A slide-in battery for a small quadcopter needs the upper half of its case. Heights are from the floor and x from mid-body toward the tail: the lower half ends at z=29, with 1 mm dowels 1.2 mm high at (35.7,±13.5) and threads for 1.4x4 mm screws (heads 2.7 mm) at (-20.1,±7.2) and (38.6,0). Inside are a cell 23.5 mm wide, from x=-17 to 36 with its top at z=34.85, a 40x14x1 mm foam pad over it, and a socket 4.5x9x5 mm from x=-22.9, centred on z=29, which two pins 3.5 mm apart enter from the front. The bay is 26.5 mm wide with its roof at z=36.85, and behind x=34 the case continues the body's tail, which narrows from 31 mm wide to 11 mm at x=42. Yearly volume is 60,000, and the cell swells a little with age.

Height is tight: 2 mm lie between cell and bay roof. I put the case's top at z = 36.6, 0.25 mm under the bay's roof, and make it 1 mm thick. That leaves 0.75 mm over a cell 14.8 mm thick, where a 1 mm foam is lightly squeezed and holds the cell down, but can give only about 0.5 mm more before it is pressed solid. A pouch cell can grow by a tenth with age, 1.5 mm on 14.8 mm, so that cell is about 1 mm short of room: it would push the lid against the bay's roof and jam the battery. The lid's roof is itself only 1 mm thick, so the room must come from the cell. I ask the pack's designer for one 13.3 mm thick, with a 2.5 mm pad over it. The lid then leaves 2.25 mm for the pad, which is squeezed by the same 0.25 mm; when the cell has grown by 1.3 mm, 0.9 mm is left, and the pad pressed solid needs about 0.6 mm. That costs about 10% of the charge. ABS moulds at this wall and stands being handled.

- **Sliding:** 26 mm wide with rounded upper edges and a chamfered front, so it finds the bay.
- **Nose:** 11 mm wide, with a half pocket that traps the socket and an opening for the pins.
- **Joint:** 1.1 mm holes drop over the dowels at the tail, and the socket locates the nose.
- **Screws:** their heads clamp 1.2 mm of plastic, which leaves 2.8 mm of thread in the lower half. The tail screw sits in a 3.1 mm well, below the outer surface.

CAD program (CadQuery, mm):

```python
"""Battery lid."""

import math
from itertools import accumulate
import cadquery as cq

SEAM = 29  # height at which the case's halves meet
WALL = 1.0
DRAFT = 1.0
HULL = [(-39.5, 6, 36.5), (-38, 8.8, 38.8), (-34, 10.8, 41.4), (-27, 13, 44), (-18, 15.4, 45.8),
        (-8, 16.6, 46.7), (4, 17.3, 46.9), (16, 17.5, 46.1), (26, 17.1, 44.6), (35, 15.3, 41.8),
        (39, 12, 39.4), (41, 8.8, 37), (42, 5.5, 34.5)]  # x, half width, top
FLANK = [(1, 0), (0.975, 0.3), (0.935, 0.62), (0.885, 0.85)]
CROWN = [FLANK[-1], (0.72, 0.92), (0.38, 0.98), (0, 1)]
HULL_SECTIONS = 19
CLEAR_D, BOSS_D, WELL_D = 1.6, 3.2, 3.1
FIT = 0.1  # between mouldings that locate each other
PACK_FRONT, PACK_W, PACK_TOP, PACK_CORNER, PACK_WALL, PACK_LEAD = -18.5, 26, 36.6, 2.7, 1.0, 1.0
PACK_NOSE, PACK_NOSE_W, PACK_NOSE_H, MOUTH_W, MOUTH_H = -24, 11, 7, 6, 2.6
PACK_SCREWS, LUG_T = [(-20.1, -7.2), (-20.1, 7.2), (38.6, 0)], 1.2  # two beside the nose, one in the tail
DOWELS, DOWEL_D, DOWEL_H = [(35.7, -13.5), (35.7, 13.5)], 1.0, 1.2  # they locate the lid's tail, as the socket does its nose
BAY_GAP, TAIL_X, TAIL_RAKE = 0.25, 34, 3
SOCKET_L = 4.5
SOCKET_W = 9
SOCKET_H = 5
BAY_TOP = PACK_TOP + BAY_GAP


def tan(degrees):
    return math.tan(math.radians(degrees))


def polar(radius, degrees):
    return radius * math.cos(math.radians(degrees)), radius * math.sin(math.radians(degrees))


def level(z):
    return cq.Workplane("XY", origin=(0, 0, z))


def hull_line(column, x):
    """A column of the hull's table at x, on a curve that never overshoots its rows."""
    xs, values = [row[0] for row in HULL], [row[column] for row in HULL]
    rates = [(values[k + 1] - values[k]) / (xs[k + 1] - xs[k]) for k in range(len(xs) - 1)]
    slopes = [rates[0], *(2 * p * q / (p + q) if p * q > 0 else 0 for p, q in zip(rates, rates[1:])), rates[-1]]
    k = max(i for i in range(len(rates)) if i == 0 or xs[i] <= x)
    step = xs[k + 1] - xs[k]
    t = (x - xs[k]) / step
    return (1 - t) ** 2 * ((1 + 2 * t) * values[k] + t * step * slopes[k]) + t * t * ((3 - 2 * t) * values[k + 1] + (t - 1) * step * slopes[k + 1])


def inset(column, x, wall):
    """The same line, a wall's thickness further in."""
    return min(hull_line(column, x + dx) - dz for dz, dx in (polar(wall, a) for a in range(-90, 91, 5)))


def hull(wall=0.0):
    """The hull above the seam, and 1 mm past it; with a wall, the room inside."""
    across = lambda points: [(-y, z) for y, z in points[::-1]]
    curves = [FLANK, CROWN + across(CROWN[:-1]), across(FLANK)]
    nose, tail, base = HULL[0][0] + wall, HULL[-1][0] - wall, SEAM - 1
    sections = []
    for k in range(HULL_SECTIONS):
        x = (nose + tail) / 2 - (tail - nose) / 2 * math.cos(math.radians(10 + 160 * k / (HULL_SECTIONS - 1))) / math.cos(math.radians(10))
        width, height = inset(1, x, wall), inset(2, x, wall) - base
        lean = -x / HULL[-1][0] * tan(2 * DRAFT)  # nose and tail faces have draft
        edges = [cq.Edge.makeSpline([cq.Vector(x + lean * (height * z - 1), width * y, base + height * z) for y, z in curve],
                                    parameters=[0.0, *accumulate(map(math.dist, curve, curve[1:]))]) for curve in curves]
        edges.append(cq.Edge.makeLine(edges[-1].endPoint(), edges[0].startPoint()))
        sections.append(cq.Wire.assembleEdges(edges))
    return cq.Workplane(obj=cq.Solid.makeLoft(sections))


def rib(length, width, z0, z1, draft=DRAFT):
    """A rib that is length by width at z0, and grows by its draft toward z1."""
    more = 2 * abs(z1 - z0) * tan(draft)
    return level(z0).rect(length, width).workplane(offset=z1 - z0).rect(length + more, width + more).loft(ruled=True)


def tail_opening():
    """The room for the battery's end cap in the quadcopter's body."""
    behind, front = HULL[-1][0] + 2, TAIL_X + BAY_GAP
    return (
        cq.Workplane("XZ")
        .polyline([(behind, SEAM - 2), (behind, PACK_TOP), (front + (PACK_TOP - SEAM) * tan(TAIL_RAKE), PACK_TOP), (front, SEAM), (front, SEAM - 2)])
        .close()
        .extrude(HULL[7][1], both=True)
    )


def pack_section(x, more):
    """The battery case's section above the seam, and a little past it, at x and grown by more."""
    edge, width = PACK_TOP + more, PACK_W / 2 + more
    low, high = width + 2 * tan(DRAFT), width - (edge - SEAM) * tan(DRAFT)
    return (
        cq.Sketch()
        .polygon([(low, SEAM - 2), (high, edge), (-high, edge), (-low, SEAM - 2), (low, SEAM - 2)])
        .vertices(">Y")
        .fillet(PACK_CORNER + more)
        .moved(cq.Location(cq.Vector(0, 0, x)))
    )


def pack_prism(x0, x1, more=0.0, lead=PACK_LEAD):
    """That section, grown by more, from a chamfered front at x0 to x1."""
    stations = [(x0 - 0.3, more - lead - 0.2), (x0 + 1.5 * lead, more), (x1, more)]
    prism = cq.Workplane("YZ").placeSketch(*[pack_section(*station) for station in stations]).loft(ruled=True)
    front = cq.Plane(origin=(x0, 0, SEAM), xDir=(0, 1, 0), normal=(1, 0, -tan(DRAFT)))
    return prism.intersect(cq.Workplane(front).rect(100, 100).extrude(100))


SOCKET_X = PACK_NOSE + PACK_WALL + 0.05


def pack_nose(x0, x1, width, height):
    return rib(x1 - x0, width, SEAM + height / 2, SEAM - 1).translate(((x0 + x1) / 2, 0, 0))


def pack_mouth():
    """The way through the nose for the plug's pins and the socket's leads."""
    return pack_nose(PACK_NOSE - 1, PACK_FRONT + 2, MOUTH_W, MOUTH_H)


*nose_screws, tail_screw = PACK_SCREWS

cap = hull().intersect(tail_opening())

boss = WELL_D + 2 * PACK_WALL  # for the tail screw; it runs into the cap's wall
room = (
    hull(WALL)
    .intersect(pack_prism(PACK_FRONT + 1.3, HULL[-1][0], -PACK_WALL, 0.5))
    .cut(rib(boss + 4, boss, SEAM - 2, PACK_TOP, DRAFT / 2).translate((tail_screw[0] + 2, 0, 0)))
)

lugs = (
    cq.Workplane("XY", origin=(PACK_FRONT - 1, 0, SEAM))
    .sketch()
    .rect(2 * (PACK_FRONT - 1 - nose_screws[0][0]) + BOSS_D + FIT, 2 * nose_screws[1][1] + BOSS_D + FIT)
    .vertices()
    .fillet(1.2)
    .finalize()
    .extrude(LUG_T, taper=DRAFT)
)

well_h = BAY_TOP - SEAM - LUG_T
well = cq.Solid.makeCone(WELL_D / 2, WELL_D / 2 + well_h * tan(DRAFT / 2), well_h, cq.Vector(*tail_screw, SEAM + LUG_T))

case = (
    pack_prism(PACK_FRONT, TAIL_X + WALL)
    .union(pack_nose(PACK_NOSE, PACK_FRONT + 1, PACK_NOSE_W, PACK_NOSE_H))
    .union(cap)
    .union(lugs)
    .intersect(level(SEAM).rect(200, 200).extrude(50))
    .cut(room)
    # pocket for the socket
    .cut(pack_nose(SOCKET_X, SOCKET_X + SOCKET_L + FIT, SOCKET_W + FIT, SOCKET_H + FIT))
    .cut(pack_mouth())
    .cut(level(SEAM).pushPoints(DOWELS).circle((DOWEL_D + FIT) / 2).extrude(DOWEL_H + 0.3, taper=DRAFT))
    .cut(cq.Workplane(obj=well))
    .cut(level(SEAM).pushPoints(PACK_SCREWS).circle(CLEAR_D / 2).extrude(LUG_T))
)

result = case
```
